- Body of an upright 750 W three-phase motor; holds stator, upper bearing and terminals, cooled by a fan above. 8,000 a year.
- In mm: heights from its lower end, distances from the shaft axis.
- End shield: register 111.96 × 4, M5 threads at ±47/±47.
- Steel stator: 110.1 across, heights 43–123, 2.5 N m; warms with this part by up to 100 K; a 4 mm pin locks it at 70.
- Bearing 6201 (32 across) at 154–164, wave washer 1.6 above; 12 mm shaft passes out; a V-ring on it, 18 across, seals against the top face at 170.
- Fan cover: walls 68.5 out; M4 screws at 165 on three sides, one of them the terminals'.
- Terminal side: lid 74 × 92 centred at 60, 96 out, M4 screws 84 × 64 apart; terminal board 69 out, M4 screws at 50 and 90; M4 earth screw at 26, 24 to the side; M20 gland at 40, 73 out; 24 × 12 lead grommet at 29.
- IP55.

Heat has to get from the stator to the fan's air, so the housing is aluminium and grips the core directly. Die casting in A380 forms fins and terminal box in the same shot.

The stator bore is 110 mm for a 110.1 mm core, shrunk in. That stretches the 4.5 mm wall by at most 0.1 / 110 × 71,000 = 65 MPa. Aluminium outgrows the steel by about 0.001 mm per kelvin, so 100 K uses up the grip. A 4 mm hole therefore takes a pin, which has to hold 2.5 / 0.055 = 45 N against turning and, as the motor is upright, the weight of the stator, some 5 kg or 50 N. Together that is only √(45² + 50²), about 70 N. It lies under the terminal board and cannot work out.

The fins run lengthwise with the air. On each side they are parallel, so that one die slide can draw them, and they end at most 67.5 mm from the axis to fit inside the fan cover. On the box side they start above the box.

The bearing pocket is 1.6 mm deeper than the bearing's top, for the wave washer. The shaft leaves through a 12.5 mm hole. The V-ring covers the gap from above, and its lip runs on the flat top face.

The part in CadQuery (millimetres):

```python
"""Motor housing."""

from math import radians, sin, sqrt, tan
import cadquery as cq

HEAD_H = 79
SHIELD_H = 17
BODY_R = 59.5
BODY_L = 170
EAR_XY = 47
EAR_R = 10
EAR_T = 6
FIN_PITCH, FIN_TIPS, FIN_T, FIN_FROM = 12.2, (67.5, 67, 65.5, 61.5), 1.6, 8
FOOT_Z = (54, 101)
LOW_BOSS_Z = 114
REGISTER_D = 112
REGISTER_H = 4
FAN_BEARING_Z = 154
FAN_BEARING = (12, 18.4, 32, 10)
WAVE = (26.4, 31.6, 0.4, 1.6)
END_HOLE = 12.5
STATOR_D = 110
CORE_Z = 43
CORE_L = 80
SPRING_PIN_D = 4  # nominal diameter: that of the drilled hole
COVER_Z = 255
COVER_SCREWS = (0, 180, 270)
COVER_SCREW_Z = 6
COVER_BOSS_X = 68.1
BOX_W, BOX_L, BOX_R, BOX_Z, BOX_Y, BOX_WALL, LID_SCREWS = 74, 92, 7, 60, 96, 3, (84, 64)
GLAND_AT = (40, -73, 40)
LEAD_Z = 29
EARTH_AT = (24, 26)
BOARD_Y = 69
BOARD_Z = 70
M5_CLEAR = 5.5
M4_TAP = (3.3, 4, 9.5, 11)
HOUSING_Z = HEAD_H + SHIELD_H
SLEEVE_D = 5.2
LEAD_SLOT = (24, 12)
SADDLE_X = 14
SADDLE_Y = BOARD_Y - SLEEVE_D / 2
SADDLE_W = 12
SADDLE_T = 3.5
SADDLE_FLARE = 5


def outline(points):
    """A face through corners (u, v) or (u, v, radius)."""
    face = cq.Sketch().polygon([p[:2] for p in (*points, points[0])])
    for u, v, radius in [p for p in points if len(p) == 3]:
        face = face.reset().vertices(cq.selectors.NearestToPointSelector((u, v, 0))).fillet(radius)
    return face.reset()


def revolved(points):
    return cq.Workplane("XZ").placeSketch(outline(points)).revolve()


def tapped(drill, d, thread, depth):
    return revolved([(0, 0), (d / 2, 0), (d / 2, -thread), (drill / 2, -thread), (drill / 2, -depth), (0, -depth - 0.3 * drill)])


def box_plane(y, x=0, z=0):
    """A plane across the terminal box, y from the axis; its sketch axes are x and z."""
    return cq.Workplane("XZ", origin=(x, -y, z))


def placed(plane, points, shape):
    """Copies of a shape at points of a workplane."""
    return plane.pushPoints(points).eachpoint(lambda loc: shape.moved(loc), True)


def drafted(plane, w, h, amount, taper, r=0):
    """A rectangular block with drafted sides and corner radius r."""
    grow = -abs(amount) * tan(radians(taper))
    start = cq.Sketch().rect(w, h)
    end = cq.Sketch().rect(w + 2 * grow, h + 2 * grow)
    if r:
        start = start.vertices().fillet(r)
        end = end.vertices().fillet(r + grow)
    return plane.placeSketch(start, end.moved(cq.Location((0, 0, amount)))).loft()


def studs(plane, points, r, amount, taper):
    """Round bosses or cores with drafted sides."""
    length = abs(amount)
    cone = cq.Solid.makeCone(r, r - length * tan(radians(taper)), length, dir=cq.Vector(0, 0, amount / length))
    return placed(plane, points, cone)


def fin_bank(start):
    """Seven parallel fins toward -y."""
    bank = cq.Workplane()
    length = BODY_L - 2 - start
    for i in range(-3, 4):
        tip, x = FIN_TIPS[abs(i)], i * FIN_PITCH
        plane = box_plane(tip, x, start + length / 2)
        bank = bank.add(drafted(plane, FIN_T, length, sqrt(BODY_R**2 - x**2) - 2 - tip, -1.5))
    return bank


def lead_saddle():
    """Cradles the far row's leads, and the terminal board shuts them in"""
    r, a = SLEEVE_D / 2, radians(SADDLE_FLARE)
    apex = r / sin(a)
    groove = outline([(-2 * apex * tan(a), apex), (0, -apex, r), (2 * apex * tan(a), apex)])

    def groove_rim(edge):
        c = edge.Center()
        return abs(c.x) < 3 and abs(c.y) > 1 and -r - 0.1 < c.z < r / 2

    return (
        drafted(cq.Workplane("XY", origin=(0, 0, r - 0.5)), SADDLE_W, SADDLE_T, -14, -2, 1.5)
        .cut(cq.Workplane("XZ").placeSketch(groove).extrude(SADDLE_T, both=True))
        .edges()
        .filter(groove_rim)
        .fillet(1)
    )


def housing_body():
    # terminal box
    body = drafted(box_plane(BOX_Y, 0, BOX_Z), BOX_W, BOX_L, 42 - BOX_Y, -1, BOX_R)
    body = body.union(
        box_plane(BOX_Y, 0, BOX_Z).rarray(1, LID_SCREWS[1], 1, 2).slot2D(LID_SCREWS[0] + 11, 11).extrude(-6.5)
    )
    # pad for the gland
    body = body.union(drafted(box_plane(BOX_Y - 4, GLAND_AT[0] - 2, GLAND_AT[2]), 4.6, 32, 44 - BOX_Y, -1))
    body = body.cut(
        drafted(box_plane(BOX_Y, 0, BOX_Z), BOX_W - 2 * BOX_WALL, BOX_L - 2 * BOX_WALL, 44 - BOX_Y, 1.3, BOX_R - BOX_WALL)
    )
    # seats of the terminal board and the earth screw
    body = body.union(studs(box_plane(BOARD_Y), [*BOARD_SCREWS, EARTH_AT], 4.5, -19, -2))
    body = body.union(placed(box_plane(SADDLE_Y), [(SADDLE_X, BOARD_Z)], lead_saddle().val()))
    body = body.union(cq.Workplane("XY").circle(BODY_R).extrude(BODY_L))
    for a in 45, 135:
        body = body.union(cq.Workplane("XY").slot2D(2 * sqrt(2) * EAR_XY + 2 * EAR_R, 2 * EAR_R, a).extrude(EAR_T))
    for a in 90, 180, 270:
        body = body.union(fin_bank(FIN_FROM).rotate((0, 0, 0), (0, 0, 1), a))
    body = body.union(fin_bank(BOX_Z + BOX_L / 2 + 7))
    feet = [(s * 2.5 * FIN_PITCH, z) for s in (-1, 1) for z in FOOT_Z]
    for x, z in feet:  # bosses for bolt-on feet
        body = body.union(drafted(box_plane(0.5 - FIN_TIPS[3], x, z), FIN_PITCH, 10, 16, -1.5))
    body = body.cut(studs(box_plane(-FIN_TIPS[3]), feet, 2.5, 8, 3))
    low = [(s * 2.5 * FIN_PITCH, LOW_BOSS_Z) for s in (-1, 1)]
    body = body.union(studs(box_plane(-57), low, 3, 10, -2))
    for a in COVER_SCREWS:
        body = body.union(studs(COVER_PLANE, [(0, 0)], 4.5, -10, -2).rotate((0, 0, 0), (0, 0, 1), a))
    return body


def lead_hole():
    w, h = LEAD_SLOT
    draft = 2 * 10 * tan(radians(3))
    return (
        box_plane(BODY_R + 1, 0, LEAD_Z)
        .slot2D(w, h)
        .workplane(offset=-10)
        .slot2D(w - draft, h - draft)
        .loft()
    )


BOARD_SCREWS = [(0, BOARD_Z - 20), (0, BOARD_Z + 20)]
POCKET_Z = FAN_BEARING_Z + FAN_BEARING[3] + WAVE[3]
HOUSING_END = [(53, CORE_Z + CORE_L), (52.2, BODY_L - 4, 3), (21, BODY_L - 4, 2), (20, FAN_BEARING_Z - 1)]
LID_TAPS = [(sx * LID_SCREWS[0] / 2, BOX_Z + sz * LID_SCREWS[1] / 2) for sx in (-1, 1) for sz in (-1, 1)]
COVER_PLANE = cq.Workplane("YZ", origin=(COVER_BOSS_X, 0, COVER_Z + COVER_SCREW_Z - HOUSING_Z))

r, seat = STATOR_D / 2, FAN_BEARING[2] / 2
housing = housing_body()
housing = housing.cut(
    revolved([(0, 0), (REGISTER_D / 2 + 0.5, 0), (REGISTER_D / 2, 0.5), (REGISTER_D / 2, REGISTER_H + 1), (r, REGISTER_H + 3), (r, CORE_Z + CORE_L), *HOUSING_END,
              (seat, FAN_BEARING_Z - 1), (seat, POCKET_Z), (END_HOLE / 2, POCKET_Z), (END_HOLE / 2, BODY_L), (0, BODY_L)])
)
housing = housing.cut(lead_hole())
housing = housing.cut(
    cq.Workplane("XY").rarray(2 * EAR_XY, 2 * EAR_XY, 2, 2).circle(M5_CLEAR / 2).extrude(EAR_T)
)
housing = housing.cut(box_plane(BODY_R, 0, BOARD_Z).circle(SPRING_PIN_D / 2).extrude(-6))

tap = tapped(*M4_TAP).val()  # M4
housing = housing.cut(placed(box_plane(BOX_Y), LID_TAPS, tap))
housing = housing.cut(placed(box_plane(BOARD_Y), [*BOARD_SCREWS, EARTH_AT], tap))
for a in COVER_SCREWS:
    housing = housing.cut(placed(COVER_PLANE, [(0, 0)], tap).rotate((0, 0, 0), (0, 0, 1), a))

# M20 x 1.5 in a spot face
gland = cq.Workplane("YZ", origin=GLAND_AT)
housing = housing.cut(gland.circle(10).extrude(-9))
housing = housing.cut(gland.circle(14).extrude(3))

result = housing
```
